Please design a one-way valve for the drain of a submersible pool vacuum. While the pump runs, the inside is up to 0.1 bar below the pool and the valve must stay shut. Once the unit is lifted out, up to 0.3 m of water stands behind it and must push it open.

Take the seat's outlet face and axis as datum. The seat is a web 1.5 mm thick with a 3 mm centre hole. Four openings lie between 3 and 7.5 mm radius, with flat land from there to 9.2 mm radius. A wall 3.5 mm high surrounds the land. Behind the web there are 4 mm of free depth to a screen.

The valve has to hold itself in the seat and be fitted by hand from outside. It meets chlorine, sun and fine sand. Yearly need: 50,000.

A soft umbrella does both jobs in one piece, with no spring or hinge. Pressed silicone stays supple in chlorine and sun.

The cap is 17.2 mm across. Its lip lands between 7.9 and 8.6 mm radius, outside the openings and 0.6 mm clear of the wall. In its free shape the lip reaches 0.25 mm below the seat's face, so it is lightly preloaded when fitted. At 0.1 bar the pool adds about 2 N (0.01 MPa × π × 7.9²). The cap thins from 1.1 mm near the stem to 0.85 mm at the rim, so the edge lifts first under the 3 kPa of standing water; the opening pressure is to be tested.

The 3 mm stem fills the hole. Behind the web a 3.8 mm bulb holds it, tapering to 2.2 mm at the tip so it can be pushed through. The bulb ends 1.7 mm short of the screen.

CAD program (FreeCAD, mm):

```python
"""Drain valve. An umbrella that suction holds shut."""

import FreeCAD as App
import Part
from FreeCAD import Vector

Z = Vector(0, 0, 1)


def turn(points):
    """Revolves (along, radius) points about the Z axis."""
    corners = [Vector(0, radius, along) for along, radius in points]
    profile = Part.Face(Part.makePolygon(corners + corners[:1]))
    return profile.revolve(Vector(0, 0, 0), Z, 360)


valve = turn([(-3.8, 0), (-3.8, 1.1), (-2.1, 1.9), (-1.5, 1.9), (-1.5, 1.5), (0.7, 1.5), (0.7, 3), (-0.25, 7.9), (-0.25, 8.6), (0.6, 8.6), (1.8, 3), (1.8, 0)])

result = valve
Part.show(result)
```
